- Holds the lower joint of one leg of a bench-top motion platform and lets it turn freely about a vertical axis.
- Datum: that axis, and the base plate's upper face at z = 0.
- Plate: 5 mm thick, with four countersunk M5 × 20 screws from below on a 38 mm square. Its edge is 31 mm from the axis on the outward side.
- Bearing: 3201-2RS, 12 × 32 × 15.9 mm, lower face at z = 4. Its outer ring must neither lift nor creep.
- Under the bearing, the joint's shaft and circlip, 18 mm across, reach down to z = 1.5.
- Above it, the joint's 28 mm hub starts at z = 22 and turns.
- One block in six also carries a connector box on its outward face, by an M6 screw at z = 12.
- Load: 496 N, push or pull, up to 30° from vertical, acting at z = 58.
- Dry indoor use; 360 a year.

The side load sets the task: 496 N × sin 30° = 248 N, acting 46 mm above the bearing's centre, makes 11 N m there; at the plate, 58 mm below the load, it is 14 N m. A solid block of 6061-T6, 55 × 55 × 30 mm, takes that through four widely spaced screws and stays 3.5 mm inside the plate's edge.

It is milled from square bar, with the bearing seat bored from above. The seat is 31.98 mm, a tight fit. Push goes into a ledge at z = 4, 3 mm wide, around a 26 mm hole that clears the shaft's circlip. Pull goes into a circlip in a 33.7 mm groove above the bearing. The bore keeps its size to the top, so the 28 mm hub turns with 2 mm around it.

The M5 threads are 18 mm deep for 15 mm of screw. An M6 thread enters the outward side at z = 12. In five blocks a set screw there rests on the outer ring against creep; in the sixth it takes the box.

The model, in FreeCAD:

```python
"""Foot block."""

import FreeCAD as App
import Part
from FreeCAD import Vector

BLOCK_W, BLOCK_H, BLOCK_EDGE = 55, 30, 0.5
BLOCK_PITCH, BLOCK_M, BLOCK_TAP, BLOCK_MOUTH = 38, 5, 18, 6.5
SET_M = 6
SET_Z = 12
SEAT_D = 32  # for bearing 3201
SEAT_TIGHT = 0.02
SWIVEL_W = 15.9
SEAT_Z, SEAT_THROUGH = 4, 26
SEAT_GROOVE_D, SEAT_GROOVE_W = 33.7, 1.3  # DIN 472
LEAD_IN = 0.5
CORE = {2: 1.6, 2.5: 2.05, 3: 2.5, 4: 3.3, 5: 4.2, 6: 5}  # tap drills
BLOCK_HOLES = [(a * BLOCK_PITCH / 2, b * BLOCK_PITCH / 2) for a, b in ((1, 1), (-1, 1), (-1, -1), (1, -1))]


def turned(*profile):
    """A round piece about z, from the (diameter, z) corners of its half section."""
    points = [Vector(d / 2, 0, z) for d, z in profile]
    half = Part.Face(Part.makePolygon(points + points[:1]))
    return half.revolve(Vector(0, 0, 0), Vector(0, 0, 1), 360)


def drill(body, radius, mouth, depth, point, direction):
    """The body with a hole from point along direction, with a 90 degree countersink of radius mouth."""
    body = body.cut(Part.makeCylinder(radius, depth, point, direction))
    return body.cut(Part.makeCone(mouth, 0, mouth, point, direction))


def block(*bore):
    """The block: z = 0 lies on its plate, and the set screw faces +x. Its bore begins above the room for the shaft's circlip."""
    mouth, room = bore[-1][0], ((SEAT_THROUGH + 2 * LEAD_IN, 0), (SEAT_THROUGH, LEAD_IN), (SEAT_THROUGH, SEAT_Z))
    body = Part.makeBox(BLOCK_W, BLOCK_W, BLOCK_H, Vector(-BLOCK_W / 2, -BLOCK_W / 2, 0))
    body = body.makeChamfer(BLOCK_EDGE, [e for e in body.Edges if e.BoundBox.ZLength > BLOCK_H / 2])
    body = body.makeChamfer(BLOCK_EDGE, [e for e in body.Edges if e.BoundBox.ZLength < BLOCK_H / 2])
    body = body.cut(turned((0, 0), *room, *bore, (mouth, BLOCK_H - LEAD_IN), (mouth + 2 * LEAD_IN, BLOCK_H), (0, BLOCK_H)))
    for x, y in BLOCK_HOLES:
        body = drill(body, CORE[BLOCK_M] / 2, BLOCK_MOUTH / 2, BLOCK_H, Vector(x, y, BLOCK_H), Vector(0, 0, -1))
        body = body.cut(Part.makeCylinder(BLOCK_M / 2, BLOCK_TAP, Vector(x, y, 0)))
    return drill(body, SET_M / 2, SET_M / 2 + LEAD_IN, BLOCK_W / 2, Vector(BLOCK_W / 2, 0, SET_Z), Vector(-1, 0, 0))


groove, seat = SEAT_Z + SWIVEL_W, SEAT_D - SEAT_TIGHT

result = block((seat, SEAT_Z), (seat, groove), (SEAT_GROOVE_D, groove), (SEAT_GROOVE_D, groove + SEAT_GROOVE_W), (seat, groove + SEAT_GROOVE_W))
Part.show(result)
```
